- Upper housing of a disc-shaped floor robot, covering drive, fan and board. Datum: body axis, x to the rear, z up from the sole.
- Lower housing: rim R125 at z 36, with a ring R123 to 123.9 standing up to z 38. Six sockets, 5.1 wide with floors at z 41, lie on R115 every 60° from 30°. 2.3 mm tapping screws rise 6.2 mm above those floors.
- Lid: R90, from z 56 to 58. Two hooks, 10 wide at y ±80, catch under edges at z 46. They hold about 35 N, and a finger lifts the lid at its front edge.
- Dust box, dropped in from above: x -52 to 16, y ±68 at z 54.4, corner radii 24 front and 6 rear, tapering 1° downward.
- A motor at x 54, y 0 reaches z 53.2.
- Fan air leaves through the rear side, about y 13 to 37.
- A hand leans on it with 100 N. 200,000 a year.

A visible cover with this many seats, at this volume, is one ABS moulding with 2 mm walls. Its six bosses stand on the socket floors while the rim stays 0.2 mm short of the lower housing. The hand's 100 N therefore goes down the bosses, not the thin edge. That edge is only 0.9 thick where it laps outside the ring.

The lid lies in a recess of R90.3. A notch 28 wide runs 17 mm out in front of the lid and 5 mm below its underside, so a fingertip gets under the edge. The dust box drops into a well with 0.7 mm of room all round and walls 1.4 thick. Each lid hook passes down a sleeve and catches under its open lower end, so the mould needs no slide there.

Air leaves by nine slots, 1.8 wide at the bottom. They widen upward by 3° a side, so they too form in the straight pull of the mould.

The part in build123d (millimetres):

```python
"""Top shell."""

from math import atan2, cos, degrees, hypot, radians, sin, tan
from build123d import *

WALL = 2.0
DRAFT, FINE, SHUT_OFF = 1.0, 0.5, 3.0  # degrees: on walls; on ribs, bosses and bores; where the mould's halves meet
PILOT_D = 1.8
BOSS_D = 4.8
BODY_R = 125
SEAM, TOP, SHOULDER_R, SHOULDER_DROP = 36, 58, 12, 2.5
LAP, REVEAL = 2, 0.2
RIM_SCREW_R = 115
RIM_JOINT = 41
LID_R, DECK = 90, TOP - WALL
CATCH_Y = 80
CATCH_W = 10
CATCH_Z = 46
FINGER_GAP, FINGER_UNDER, FINGER_DEPTH, FINGER_W = 17, 8, 5, 28  # the notch before and under the lid's edge
VENTS, VENT_MIDDLE, VENT_STEP, VENT_R, VENT_Z = 9, 12, 2.5, 120.5, 39.5
BIN_FRONT = -52
BIN_BACK = 16
BIN_Y = 68
BIN = [(BIN_FRONT, -BIN_Y, 24), (BIN_BACK, -BIN_Y, 6), (BIN_BACK, BIN_Y, 6), (BIN_FRONT, BIN_Y, 24)]
STEP_Z = 13.8
UP = (0, 0, 1)
STANDING = (Align.CENTER, Align.CENTER, Align.MIN)
CUT = Mode.SUBTRACT


def polar(r, angle, about=(0, 0)):
    return about[0] + r * cos(radians(angle)), about[1] + r * sin(radians(angle))


def bearing(a, b):
    return degrees(atan2(b[1] - a[1], b[0] - a[0]))


def lean(height, angle=DRAFT):
    return height * tan(radians(angle))


RIM_ANGLES = range(30, 360, 60)


def profile(points, plane=Plane.XZ):
    """A closed outline through (u, v) or (u, v, corner radius)."""
    with BuildSketch() as sketch:
        Polygon(*[p[:2] for p in points], align=None)
        for p in points:
            if len(p) > 2 and p[2] > 0:
                fillet(sketch.vertices().sort_by_distance((*p[:2], 0))[0], p[2])
    return plane * sketch.sketch


def plan(corners, z=0, grow=0):
    """A level outline through counter-clockwise (x, y, radius) corners, moved outward by grow."""
    points = []
    for a, b, c in zip(corners[-1:] + corners[:-1], corners, corners[1:] + corners[:1]):
        come, go = radians(bearing(a, b)), radians(bearing(b, c))
        out = grow / (1 + cos(go - come))
        radius = b[2] and max(b[2] + (grow if sin(go - come) > 0 else -grow), 0.3)
        points.append((b[0] + out * (sin(come) + sin(go)), b[1] - out * (cos(come) + cos(go)), radius))
    return profile(points, Plane.XY.offset(z))


def rect(x, y, length, width, r=0):
    return [(x + i * length / 2, y + j * width / 2, r) for i, j in ((-1, -1), (1, -1), (1, 1), (-1, 1))]


def prism(corners, z0, z1, draft=DRAFT, grow=0, mode=Mode.ADD):
    """The outline at z0, carried to z1 and narrowing by the draft on the way."""
    return loft([plan(corners, z0, grow), plan(corners, z1, grow - lean(abs(z1 - z0), draft))], ruled=True, mode=mode)


def post(d, z0, z1, draft=FINE, mode=Mode.ADD):
    """A round boss or cored hole of diameter d at z0, narrowing toward z1."""
    radii = [d / 2, d / 2 - lean(abs(z1 - z0), draft)][::1 if z1 > z0 else -1]
    with Locations((0, 0, min(z0, z1))):
        if draft:
            return Cone(*radii, abs(z1 - z0), align=STANDING, mode=mode)
        return Cylinder(d / 2, abs(z1 - z0), align=STANDING, mode=mode)


def spin(points, at=(0, 0), mode=Mode.ADD):
    """An (r, z) profile revolved about the upright axis through at."""
    return revolve(Pos(*at) * profile(points), Axis((*at, 0), UP), mode=mode)


def placed(corners, x, y, angle):
    return [(*polar(hypot(u, v), angle + bearing((0, 0), (u, v)), (x, y)), r) for u, v, r in corners]


def shell_profile(inset, bottom=SEAM + REVEAL):
    r, z = BODY_R - inset, TOP - SHOULDER_DROP - inset
    return [(0, bottom), (r + lean(SEAM - bottom), bottom), (r - lean(z - SEAM), z, SHOULDER_R - inset), (LID_R + 3, TOP - inset), (0, TOP - inset)]


RIM_SCREWS = [polar(RIM_SCREW_R, angle) for angle in RIM_ANGLES]


def vent_slots():
    with BuildPart() as slots:
        for n in range(VENTS):
            prism(placed(rect(VENT_R + 5, 0, 10, 1.8), 0, 0, VENT_MIDDLE + (n - VENTS // 2) * VENT_STEP), VENT_Z, TOP + 1, -SHUT_OFF)
    return slots.part


def catch_slot(side):
    return rect(0, side * (CATCH_Y - 1.5), 2 + CATCH_W, 3.5)


notch = rect(-LID_R - (FINGER_GAP - FINGER_UNDER) / 2, 0, FINGER_GAP + FINGER_UNDER, FINGER_W, 8)
with BuildPart() as shell:
    spin(shell_profile(0))
    spin(shell_profile(WALL, SEAM), mode=CUT)
    with BuildPart(mode=Mode.PRIVATE) as bosses:
        for angle in RIM_ANGLES:
            with Locations(polar(RIM_SCREW_R, angle)):
                post(BOSS_D, RIM_JOINT, TOP, -FINE)
            prism(placed(rect(RIM_SCREW_R + 5.5, 0, 8, 1), 0, 0, angle), RIM_JOINT + 2, TOP, -FINE)
        spin(shell_profile(WALL / 2), mode=Mode.INTERSECT)
    add(bosses.part)
    with Locations(*RIM_SCREWS):
        post(PILOT_D + 0.08, RIM_JOINT, TOP - 4.2, mode=CUT)
    post(2 * (BODY_R - 0.92), SEAM, SEAM + LAP + 0.4, 0, CUT)  # rebate over the chassis's lap

    # Seat of the lid, finger notch, well of the dust box and sleeves of the catches
    post(2 * (LID_R + 0.3 + WALL), DECK - WALL, TOP - 1, 0)
    prism(notch, DECK + 0.3, DECK - FINGER_DEPTH - WALL, grow=WALL)
    prism(BIN, DECK, STEP_Z, grow=0.7 + 1.4)
    for side in (1, -1):
        prism(catch_slot(side), DECK, CATCH_Z, grow=1.4)
        prism(catch_slot(side), CATCH_Z, DECK, -FINE, mode=CUT)
    post(2 * (LID_R + 0.3), DECK, TOP, 0, CUT)
    prism(notch, TOP, DECK - FINGER_DEPTH, mode=CUT)
    prism(BIN, DECK, STEP_Z, grow=0.7, mode=CUT)
    add(vent_slots(), mode=CUT)

result = shell.part
```
